- Closes one slot of a generator's core and keeps the wires out of the rotor's gap.
- Datum: core axis and mid-plane. The core is 74 long and its bore is at radius 50; the rotor turns 1 mm inside that.
- The slot's mouth is 2.4 wide. Behind it, the tooth tips slope from radius 50.8 out to 51.5, where the slot is 4.2 wide.
- A paper liner 0.25 thick and 82 long stands along both flanks, its legs ending at radius 51.5. A 0.18 mm paper covers the coil, which begins at radius 52.
- It slides in from one end, after the coil.
- It lies in an alternating field, at about 115 °C.
- Required: 36 a machine, 54,000 a year.

In an alternating field a metal wedge would heat itself and bridge the sheets, so this one is glass fibre in resin. The section is the same all along, so it comes as pultruded strip and is only sawn to length.

It is 1 mm thick, which uses the whole room between tooth tips and covered coil without taking any from the copper. The inner face is 2.4 mm wide, like the mouth. Sloping flanks bear outward of the tooth tips, and the back is 3.7 mm wide, between the liner's legs. The wedge thus cannot drop into the gap.

At 82 mm it is as long as the liner, so the coil stays covered where it leaves the core.

CAD program (build123d, mm):

```python
"""Slot wedge."""

import math
from build123d import *

CORE_L = 74
SLOTS, TOOTH_W, SLOT_MOUTH = 36, 4.8, 2.4
SLOT_LIP_R = 50.8
SLOT_SHOULDER_R = 51.5
SLOT_COIL_R = 52
SLOT_PITCH = 360 / SLOTS
PAPER_T, LINER_CUFF = 0.25, 4
LINER_L = CORE_L + 2 * LINER_CUFF
CHANNEL_T = 0.18
SLOT_CAP_R = SLOT_COIL_R - CHANNEL_T


def outline(corners, plane=Plane.XY):
    """A closed outline through (u, v) or (u, v, corner radius)."""
    with BuildSketch(plane) as sketch:
        with BuildLine():
            Polyline(*[corner[:2] for corner in corners], close=True)
        make_face()
        for u, v, radius in (corner for corner in corners if len(corner) == 3):
            fillet(sketch.vertices().sort_by_distance((u, v, 0))[0], radius)
    return sketch.sketch


def slot_half_width(r, inset=0):
    """The teeth have parallel flanks, so the slot widens outward."""
    half = math.radians(SLOT_PITCH / 2)
    return r * math.tan(half) - (TOOTH_W / 2 + inset) / math.cos(half)


def neck_corners(inset=0, back=SLOT_COIL_R):
    """From the slot's mouth along the tooth tips, out to the radius back."""
    share = inset / (slot_half_width(SLOT_SHOULDER_R) - SLOT_MOUTH / 2)
    shoulder = SLOT_SHOULDER_R - share * (SLOT_SHOULDER_R - SLOT_LIP_R)
    side = [(SLOT_LIP_R, SLOT_MOUTH / 2), *[(r, slot_half_width(r, inset)) for r in (shoulder, back)]]
    return [(r, -w) for r, w in side] + side[::-1]


with BuildPart() as wedge:
    extrude(outline(neck_corners(PAPER_T, SLOT_CAP_R)), amount=LINER_L / 2, both=True)

result = wedge.part
```
